Design the conductor that joins the inner ends of a motor's twelve coils into one star point.

- It lies in an insulating groove at 28.5 mm radius, 1 mm wide and 4 mm deep. A 7° dam interrupts the groove; angles count from 0.5° past the dam, clockwise as one looks into the groove.
- The coil ends, 0.425 mm copper wire that measures 0.45 mm over its enamel, come up beside the groove at 5° and every 30° from there. Each is bent outward, 6.25 mm above the groove's floor, and fused on from above by electrodes.
- Neighbouring coils belong to phases W, U and V in turn. Each coil carries 0.9 A continuously and 5.3 A at peak.
- Surroundings reach 155 °C, and the winding is dipped in resin afterward.
- 3,000 pieces a year.

Any three neighbouring coils carry currents that add to zero. The hoop between them therefore never carries more than one coil's current, 5.3 A at peak. A copper strip of 0.8 x 3 mm has 2.4 mm², so that is 2.2 A/mm².

The strip stands on edge in the groove, which lets it roll the easy way, across its 0.8 mm thickness. It is laser-cut flat with all its tangs and then rolled through 352°, which leaves half a degree to the dam at each end.

Twelve tangs, 3 mm wide, rise 8 mm from the groove's floor, so 4 mm stand clear for the electrodes. Each ends in a fork 0.8 mm wide and 2 mm deep. The wire lies in the fork near its root and stays put until it is fused. Cutting tangs and hoop in one piece leaves only the twelve coil joints.

The model, in FreeCAD:

```python
"""Star wire. z = 0 is the groove's floor, and the tangs rise toward -Z; angles run from +X round by +Y."""

import FreeCAD as App
import Part
from FreeCAD import Vector
from math import acos, degrees

teeth = 12
bus_strip = 0.8
bus_width = 3
bus_start = 271
bus_sweep = 352
bus_radii = {name: 28.5 + 2.5 * k for k, name in enumerate(("star", "U", "V", "W"))}
coil_tang, lead_tang = (3, 8, 0.8, 2), (4, 12.6, 1.6, 2.8)  # width and height, then those of the fork
star_end, phase_end = (27.3, -9), (37.7, 3)  # where a coil's ends leave it: radius, angle from its tooth
tooth_angles = [(k + 0.5) * 360 / teeth for k in range(teeth)]
tooth_phases = ["WUV"[k % 3] for k in range(teeth)]
motor_plug_y = -4.2
phase_pitch = 6.35
phase_y = {phase: motor_plug_y + k * phase_pitch for k, phase in zip((-1, 0, 1), "UVW")}


def coil_leads():
    """Each coil's two ends: the bus wire that it goes to, its radius and its angle."""
    return [(wire, radius, angle + turn) for angle, phase in zip(tooth_angles, tooth_phases) for wire, (radius, turn) in (("star", star_end), (phase, phase_end))]


def lead_angle(phase):
    """Where a phase wire passes under its lead."""
    return degrees(acos(phase_y[phase] / bus_radii[phase]))


def bus_tangs(name):
    """Each tang's angle from the hoop's start, and its sizes."""
    tangs = [(angle, coil_tang) for wire, _, angle in coil_leads() if wire == name] + ([(lead_angle(name), lead_tang)] if name in phase_y else [])
    return sorted(((angle - bus_start) % 360, sizes) for angle, sizes in tangs)


name = "star"

radius = bus_radii[name]
scrap = Part.makeCylinder(radius + 5, lead_tang[1], Vector(0, 0, -bus_width - lead_tang[1]))
for angle, (width, height, fork, depth) in bus_tangs(name):
    tang = Part.makeBox(2 * bus_strip, width, height, Vector(radius - bus_strip, -width / 2, -height))
    tang = tang.cut(Part.makeBox(2 * bus_strip, fork, 2 * depth, Vector(radius - bus_strip, -fork / 2, -height - depth)))
    scrap = scrap.cut(tang.rotated(Vector(0, 0, 0), Vector(0, 0, 1), angle))

inner, outer = radius - bus_strip / 2, radius + bus_strip / 2
profile = Part.Face(Part.makePolygon([
    Vector(inner, 0, -lead_tang[1]),
    Vector(outer, 0, -lead_tang[1]),
    Vector(outer, 0, 0),
    Vector(inner, 0, 0),
    Vector(inner, 0, -lead_tang[1]),
]))
hoop = profile.revolve(Vector(0, 0, 0), Vector(0, 0, 1), bus_sweep)
hoop = hoop.cut(scrap)

result = hoop
Part.show(result)
```
